At each end of a rail vehicle, a flat crossbar has to be joined to upright plates that lead to the frame. One such joint is needed on each side, and this part makes it.

Take x from the vehicle's centreline, y from the crossbar's rear edge toward the frame, z from the running surface.

- Crossbar: 10 thick, z = 78 to 88, with a straight edge at y = 0 as far as x = 121.
- Upright plate: 5 thick, x = 95.5 to 100.5, z = 10 to 86, starting at y = 10.
- A 12 x 35 bar, centred at x = 89.5, z = 34, passes through along y and is joined here.
- A guide roller of 35 mm radius turns at x = 139, y = -34, between z = 51 and 74.
- Loads: 1 kN sideways from the roller; 250 N upward when the vehicle is hoisted.
- 1,200 a year, used indoors.

The gap between crossbar and upright plate is 10 mm, so a 10 mm plate standing across the vehicle fills it and can be welded to both. I use S355, laser-cut and tumbled. Stress doesn't govern: 1 kN over the 5 x 76 mm contact with the upright plate is under 3 MPa of shear. The roller's axis is 44 mm in front of that contact, so the upright plate also bends there: 44 N m on 76 x 5² / 6 = 317 mm³ is 139 MPa if one side takes it all, and S355 yields at 355.

The roller limits the outer edge. At x = 139 it reaches 1 mm behind the crossbar's edge and would hit the plate. I stop at x = 125, where the roller's rim is still about 2 mm in front. Inward the plate runs to x = 71.5, which gives a weld nearly 50 mm long on the crossbar's edge. Its top at z = 86 stays 2 mm below the crossbar's top face.

A window of 12.2 x 35.2 mm takes the through bar with 0.1 mm a side, so the bar positions itself before it is welded all round. The lower outer corner is cut away in a slope.

The part in CadQuery (millimetres):

```python
"""Lug. x counts from the vehicle's centreline and y is the height over the running surface.
z = 0 is the middle of its thickness, 5 behind the crossbar's rear edge."""

import cadquery as cq

SHIM_T = 0.5  # nominal gap between the upright plate and the frame's side at SIDE_X
SIDE_X = 101
LUG_T = 10
LUG_TOP = 86
LUG_CORNERS = [(71.5, 4), (100, 4), (100, 12), (125, 30), (125, LUG_TOP), (71.5, LUG_TOP)]
LUG_R = 5  # at the corner LUG_CORNERS[1]
GUSSET_T = 5
GUSSET_FACE = SIDE_X - SHIM_T
GUSSET_X = GUSSET_FACE - GUSSET_T
STAY_W = 12
STAY_H = 35
STAY_Z = 34
TAB_PLAY = 0.2

lug = (
    cq.Workplane("XY")
    .polyline(LUG_CORNERS)
    .close()
    .moveTo(GUSSET_X - STAY_W / 2, STAY_Z)
    .rect(STAY_W + TAB_PLAY, STAY_H + TAB_PLAY)  # the stay is welded all round in it
    .extrude(LUG_T / 2, both=True)
    .edges("|Z")
    .edges(cq.selectors.NearestToPointSelector((*LUG_CORNERS[1], 0)))
    .fillet(LUG_R)
)

result = lug
```
